Two shells clamp round a toy robot's leg lever to form its calf. This one faces the other leg.

- Datum: the hip axis and the toy's middle plane.
- The lever's inward face lies 16 mm out. It has 2.3 mm holes 38 and 72 mm below the hip.
- Screws go in from this side: 2 mm thread, 8 mm long, head 3.8 across. They bite in the outer shell beyond the lever, from 17.5 mm out.
- The outer shell meets this one on a plane 22.4 out at 29.2 below the hip, which leans 4° outward going down.
- A link moves inside, 11 mm behind the lever.
- The thigh enters above and the foot's collar below.
- The other leg swings past; stay 5 mm from the middle plane.
- A child may pull the leg with 70 N.
- Show a car wheel on the flat side. 100,000 a year.

The screws enter here, so this half has to give their heads a firm seat close to the lever. Two 6.8 mm posts stand flat on the lever's face. Each has a 4.4 mm well, wide enough for head and driver, and a floor of 1.3 mm under the head. The screw clamps floor, lever and outer shell in one stack and has about 5 mm left to bite.

The shell is 1.3 mm ABS and is open at top and bottom for thigh and foot. It draws toward the body, so the wells come out of the mould in the same direction without a slide.

The wheel is a disc about 25 mm across, 55 mm below the hip, with 18 radial ribs. It stands out to 7.6 mm from the middle plane, which leaves the other leg room. The shin's bars and knee disc run on across the seam.

The part in FreeCAD (millimetres):

```python
"""Right calf inner. The hip axis lies at y = 0, z = 96, and the toy's middle plane is x = 0; z points up and the toy faces -y.
It is drawn as a left one, and mirrored to -x at the end."""

import FreeCAD as App
import Part
from FreeCAD import Vector
from math import atan2, copysign, cos, degrees, hypot, radians, sin, sqrt, tan

WALL = 1.3
SKIN = 0
INNER = -1
FRONT = -1
SHUT_OFF = 3  # the lean of an opening's edges, along which the halves of its mould shut on each other
CLEAR, WELL, WELL_BOSS = 2.3, 4.4, 6.8
LEVER_X = 16
CALF_X = 22.4
KNEE_Z, SPLAY = 66.8, 4
CALF_SCREWS = [(0, 58), (0, 24)]
LEG_SEAT = LEVER_X - 1.3


def spot(axis, u, v, w):
    """The point (u, v) of a view along axis, at w on that axis."""
    return Vector(*{"x": (w, u, v), "y": (u, w, v), "z": (u, v, w)}[axis])


def both(half):
    """A symmetric outline from its right half."""
    return half + [(-p[0], *p[1:]) for p in reversed(half) if p[0]]


def oblong(u0, u1, v0, v1):
    return [(u0, v0), (u1, v0), (u1, v1), (u0, v1)]


def polar(r, angle, about=(0, 0)):
    return about[0] + r * cos(radians(angle)), about[1] + r * sin(radians(angle))


def bearing(a, b):
    return degrees(atan2(b[1] - a[1], b[0] - a[0]))


def turned(point, angle, about=(0, 0)):
    return polar(hypot(point[0] - about[0], point[1] - about[1]), bearing(about, point) + angle, about)


def anticlockwise(points):
    return points if sum(a[0] * b[1] - a[1] * b[0] for a, b in zip(points, points[1:] + points[:1])) > 0 else points[::-1]


def outline(points, axis, w, grow=0):
    """A closed wire through points (u, v) or (u, v, corner radius), grown outward."""
    points, corners, edges = anticlockwise(points), [], []
    for before, here, after in zip(points[-1:] + points[:-1], points, points[1:] + points[:1]):
        way = bearing(before, here)
        turn = (bearing(here, after) - way + 180) % 360 - 180
        tip = polar(grow / cos(radians(turn / 2)), way - 90 + turn / 2, here)
        r = max(here[2] + grow * copysign(1, turn), 0.1) if here[2:] and here[2] else 0
        run = r * tan(radians(abs(turn) / 2))
        inset = r * (1 / cos(radians(turn / 2)) - 1) * copysign(1, turn)
        corners.append((spot(axis, *polar(-run, way, tip), w), spot(axis, *polar(inset, way + 90 + turn / 2, tip), w),
                        spot(axis, *polar(run, way + turn, tip), w)))
    for (start, middle, end), following in zip(corners, corners[1:] + corners[:1]):
        if (end - start).Length > 1e-6:
            edges.append(Part.Arc(start, middle, end).toShape())
        edges.append(Part.makeLine(end, following[0]))
    return Part.Wire(edges)


def prism(axis, points, a, b, draft=0):
    """An outline drawn out from a to b, leaning in by draft."""
    base = outline(points, axis, a)
    if not draft:
        return Part.Face(base).extrude(spot(axis, 0, 0, b - a))
    return Part.makeLoft([base, outline(points, axis, b, -abs(b - a) * tan(radians(draft)))], True, True)


def peg(axis, at, d, a, b, draft=0):
    """A round of diameter d at a that runs to b, leaning in by draft."""
    height = abs(b - a)
    if draft:
        solid = Part.makeCone(d / 2, d / 2 - height * tan(radians(draft)), height)
    else:
        solid = Part.makeCylinder(d / 2, height)
    x, z = spot(axis, 0.6, 0.8, 0), spot(axis, 0, 0, copysign(1, b - a))
    solid.Placement = App.Placement(spot(axis, *at, a), App.Rotation(x, z.cross(x), z, "ZXY"))
    return solid


def lathe(axis, at, profile):
    """A profile of (r, w) or (r, w, corner radius) turned about an axis through at."""
    origin, x, y = spot(axis, *at, 0), spot(axis, 0.6, 0.8, 0), spot(axis, 0, 0, 1)
    face = Part.Face(outline(profile, "z", 0))
    face.Placement = App.Placement(origin, App.Rotation(x, y, x.cross(y), "XYZ"))
    return face.revolve(origin, y, 360)


def spindle(axis, at, middle, half, r):
    """A rounded rib that lies along axis."""
    return lathe(axis, at, [(0, middle - half), (0.85 * r, middle - half, 0.7 * r), (r, middle), (0.85 * r, middle + half, 0.7 * r),
                            (0, middle + half)])


def beyond(point, normal):
    """A block that fills the space on the normal's side of a plane."""
    block = Part.makeBox(400, 400, 400, Vector(-200, -200, 0))
    block.Placement = App.Placement(point, App.Rotation(Vector(0, 0, 1), normal))
    return block


def walls(axis, points, way=0, lean=0, at=0):
    """The planes along the sides of a convex outline that lies at `at`; they lean in toward `way`."""
    points, planes = anticlockwise(points), []
    for a, b in zip(points, points[1:] + points[:1]):
        normal = spot(axis, *polar(1, bearing(a, b) - 90), way * tan(radians(lean)))
        normal.normalize()
        planes.append((normal, normal.dot(spot(axis, *a[:2], at))))
    return planes


def facets(planes, depth=SKIN, r=0):
    """The solid inside planes, or what lies depth under its skin, with edges rounded by r."""
    planes, faces = [(n, d - max(depth, r)) for n, d in planes], []
    for normal, distance in planes:
        turn = App.Rotation(Vector(0, 0, 1), normal)
        ring = [normal * distance + turn.multVec(Vector(*polar(900, 90 * k), 0)) for k in range(4)]
        for n, d in planes:
            if n is not normal:
                heights, cut = [n.dot(p) - d for p in ring], []
                for p, q, hp, hq in zip(ring, ring[1:] + ring[:1], heights, heights[1:] + heights[:1]):
                    cut += [p] * (hp <= 0) + ([p + (q - p) * (hp / (hp - hq))] if hp * hq < 0 else [])
                ring = [p for p, q in zip(cut, cut[1:] + cut[:1]) if (p - q).Length > 1e-5]
        if len(ring) > 2:
            faces.append(Part.Face(Part.makePolygon(ring + ring[:1])))
    core = Part.Solid(Part.Shell(faces))
    if r > depth:
        return Part.Solid(core.makeOffsetShape(r - depth, 1e-4, True).Shells[0])
    return core


def faired(rows, count):
    """Rows at even steps on curves that pass through the given ones without overshoot."""
    steps = [hypot(b[0] - a[0], max(abs(v - u) for u, v in zip(a[1:4], b[1:4]))) for a, b in zip(rows, rows[1:])]
    rates = [[(v - u) / h for u, v in zip(a, b)] for a, b, h in zip(rows, rows[1:], steps)]
    slopes = [rates[0], *([2 * p * q / (p + q) if p * q > 0 else 0 for p, q in zip(a, b)] for a, b in zip(rates, rates[1:])), rates[-1]]
    out = []
    for i in range(count):
        s, k = i * sum(steps) / (count - 1), 0
        while k < len(steps) - 1 and s > steps[k]:
            s, k = s - steps[k], k + 1
        t, h = s / steps[k], steps[k]
        out.append([(1 + 2 * t) * (1 - t) ** 2 * a + t * (1 - t) ** 2 * h * p + t * t * (3 - 2 * t) * b + t * t * (t - 1) * h * q
                    for a, b, p, q in zip(rows[k], rows[k + 1], slopes[k], slopes[k + 1])])
    return out


def swell(axis, side, seam, rows, depth=SKIN, count=13):
    """One half of a flowing body, pulled toward side along axis; it reaches a little past its seam, seam(z).
    Rows: z, its crown on that axis, its two edges across, fullness (0.55 an ellipse, 1.3 nearly square)."""
    ends = [rows[0][0], rows[-1][0]]
    fine = faired([(z, side * crown, -w0, w1, full) for z, crown, w0, w1, full in rows], 160)
    if depth:
        rolled = lambda z, i: copysign(1, depth) * min(copysign(1, depth) * r[i] - sqrt(depth ** 2 - (r[0] - z) ** 2)
                                                       for r in fine if abs(r[0] - z) < abs(depth))
        stretch = lambda z: ends[0] + (z - ends[0]) * (ends[1] - ends[0] - 0.02) / (ends[1] - ends[0]) + 0.01
        fine = [(stretch(r[0]), *(rolled(stretch(r[0]), i) for i in (1, 2, 3)), r[4]) for r in fine[:-4:4] + fine[-1:]]
    laid, wires, past = faired(fine, count), [], 0.6
    for k, (z, crown, w0, w1, full) in enumerate(laid):
        a, b = laid[max(k - 1, 0)], laid[min(k + 1, count - 1)]
        high, middle, half = max(crown - side * seam(z), 0.5), (w1 - w0) / 2, max((w1 + w0) / 2, 0.5)
        lean = min(tan(radians(2)) * min(hypot(1, max(abs(b[2] - a[2]), abs(b[3] - a[3])) / (b[0] - a[0])), 4), 0.4 * half / high)
        rim, top = Vector(-past, half + lean * past, 0), Vector(high, 0, 0)
        corner = Vector(high, half - lean * high, 0)
        poles = [rim, rim + (corner - rim) * (0.75 * full), corner + ((rim + top) * 0.5 - corner) * max(1 - full, 0.0),
                 top + (corner - top) * (0.75 * full), top]
        curves = [[spot(axis, middle + way * p.y, z, seam(z) + side * p.x) for p in poles[::way]] for way in (1, -1)]
        edges = []
        for points in curves:
            curve = Part.BezierCurve()
            curve.setPoles(points)
            edges.append(curve.toShape())
        wires.append(Part.Wire(edges + [Part.makeLine(curves[1][-1], curves[0][0])]))
    body = Part.makeLoft(wires, True, False, False, 8)
    for z, way in zip(ends, (1, -1)):
        body = body.common(beyond(spot(axis, 0, z + way * 0.1, seam(z)), spot(axis, 0, way, -side * tan(radians(SHUT_OFF)))))
    return body.Solids[0]


def bosses(axis, places, face, way, d):
    """Posts that start at face and run into the wall."""
    return [peg(axis, at, d, face, face + way * 40, -0.5) for at in places]


def wells(axis, places, seat, way):
    """Room for a screw's head and its driver."""
    return [peg(axis, at, WELL, seat, seat + way * 40, -0.7) for at in places]


CALF = [(18.6, 11.2, -16, 16.6, 1), (22, 8.9, -18, 19, 1), (32, 8.7, -19.4, 20.6, 1), (45, 8.9, -19, 20.4, 1),
        (55, 9.8, -17.4, 19.2, 1), (62, 10.4, -15.6, 18.2, 1.05), (66.6, 10.6, -14.6, 17.6, 1.15)]
CALF_PANELS = [[(-25, 22.4), (-7, 22.4), (-7, 28.6), (-10, 31.6), (-25, 31.6)], [(-14.8, 47.5), (-11, 50), (-8, 62), (-12, 62), (-14.4, 56)]]
SHIN_Y, KNEE_Y, CALF_DISC = -21.2, -20, (0, 41)
KNEE_CHEEK, CHEEK_GAP = [(-7, 63), (8, 63), (4, 69, 2), (-5.5, 69, 2)], 10.1


def calf_seam(z):
    return CALF_X + (KNEE_Z - z) * tan(radians(SPLAY))


def on_seam(seam, half):
    """A front outline that is symmetric about the slanted seam."""
    return [(seam(z) + x, z, *r) for x, z, *r in both(half)]


def bar(seam, z, half, high):
    """A rib's outline across the seam, drafted toward both ends."""
    return on_seam(seam, [(0, z - high / 2), (half, z - high / 2 + 0.12), (half, z + high / 2 - 0.12), (0, z + high / 2)])


def calf_bodies(side, depth):
    """Calf, shin plate, knee pad and the hollow behind the ribbed wheel."""
    knee = walls("y", on_seam(calf_seam, [(0, 49.6), (6.4, 50.2), (10.6, 59.4), (5.8, 75.2), (0, 75.5)]), FRONT, 9, -14)
    knee += walls("x", [(-9, 44), (-16.2, 47), (KNEE_Y - 0.6, 56.4), (KNEE_Y + 1, 72), (-16.4, 77), (-9, 77)], side, 2.5, calf_seam(64))
    shin = walls("y", on_seam(calf_seam, [(0, 19.2), (4.6, 19.6), (11.4, 33), (11, 43.8), (8, 46.8), (0, 47.1)]), FRONT, 35, SHIN_Y + 2)
    shin += walls("x", [(-13, 18), (SHIN_Y + 2.6, 18), (SHIN_Y, 33), (SHIN_Y, 50), (-13, 50)], side, 2.5, calf_seam(36))
    shin += walls("y", on_seam(calf_seam, [(0, 19.1), (4.7, 19.5), (11.5, 33), (11.1, 43.9), (8.1, 46.9), (0, 47.2)]))
    return [swell("x", side, calf_seam, CALF, depth), facets(shin, depth, 0.4), facets(knee, depth, 0.8),
            peg("x", CALF_DISC, 24.4 - 2 * depth, 12, 8.32 + depth * 0.9, 5)]


def thigh_way(side):
    """The knee pad's back is open, where the thigh stands."""
    return prism("x", [(-13.2, 62), (0, 62), (0, 80), (-14.6, 80), (-13.2, 68)], CALF_X - side * 2, CALF_X + side * 9.4, SHUT_OFF)


def calf_half(side):
    """Bars and ribs on the shin, a disc on the knee, a cheek beside it, a raised cuff and side panel, and a ribbed wheel on the inner side."""
    seam = calf_seam
    shin_y = lambda z: SHIN_Y + max(33 - z, 0) * 2.6 / 15
    details = [spindle("x", (SHIN_Y + 0.3, z), seam(z), 7, 1.2) for z in (36.6, 41.8)]
    details += [spindle("x", (shin_y(z) + 0.2, z), seam(z), 3 + (z - 22) * 0.08, 0.7)
                for z in (21.4, 23.1, 24.8, 26.5, 28.2, 29.9, 31.6)]
    details += [spindle("x", (y, z), seam(z), half, 0.6) for y, z, half in ((-19.6, 54.4, 4.4), (-18.6, 52.2, 3.6))]
    details += [lathe("y", (seam(KNEE_Z), KNEE_Z),
                      [(0, KNEE_Y + 1.6), (3.8, KNEE_Y + 1.6), (3.7, KNEE_Y - 0.1), (2.9, KNEE_Y - 0.2), (2.5, KNEE_Y - 0.9, 0.5),
                       (0, KNEE_Y - 1.1)]),
                prism("y", bar(seam, 46, 2.7, 2), SHIN_Y + 3, SHIN_Y - 0.2)]
    details.append(prism("x", KNEE_CHEEK, CALF_X + side * CHEEK_GAP, CALF_X + side * (CHEEK_GAP + 1.6), 8))
    raised = swell("x", side, seam, CALF, -0.5)
    slant = App.Placement(Vector(seam(0), 0, 0), App.Rotation(Vector(0, 1, 0), -SPLAY))
    for panel in CALF_PANELS:
        details += raised.common(prism("x", panel, side * 3, side * 22, 0.6).transformed(slant.toMatrix())).Solids
    details.append(lathe("x", CALF_DISC,
                         [(0, 10), (13, 10), (12.4, 7.6, 0.5), (9.6, 7.6), (9.2, 8.3), (4, 8.3), (3.6, 7.6), (0, 7.6)]))
    details += [prism("x", [turned((y, CALF_DISC[1] + z), 20 * k, CALF_DISC) for y, z in oblong(5, 8.6, -0.5, 0.5)], 8.5, 7.8, 10)
                for k in range(18)]

    # the screws clamp the leg lever between the two halves
    posts = bosses("x", CALF_SCREWS, LEVER_X, side, WELL_BOSS)
    holes = wells("x", CALF_SCREWS, LEG_SEAT, side) + [peg("x", at, CLEAR, LEVER_X + 1, LEVER_X - 2) for at in CALF_SCREWS]

    bodies, hollows = calf_bodies(side, SKIN), calf_bodies(side, WALL)
    part = bodies[0].multiFuse(bodies[1:]).multiFuse(details)
    part = part.cut(hollows[0].multiFuse(hollows[1:]).cut(posts).Solids)
    part = part.cut(thigh_way(side))
    part = part.common(beyond(Vector(seam(0), 0, 0), Vector(side, 0, side * tan(radians(SPLAY)))))
    return part.cut(holes).removeSplitter()


part = calf_half(INNER)

result = part.mirror(Vector(0, 0, 0), Vector(1, 0, 0))
Part.show(result)
```
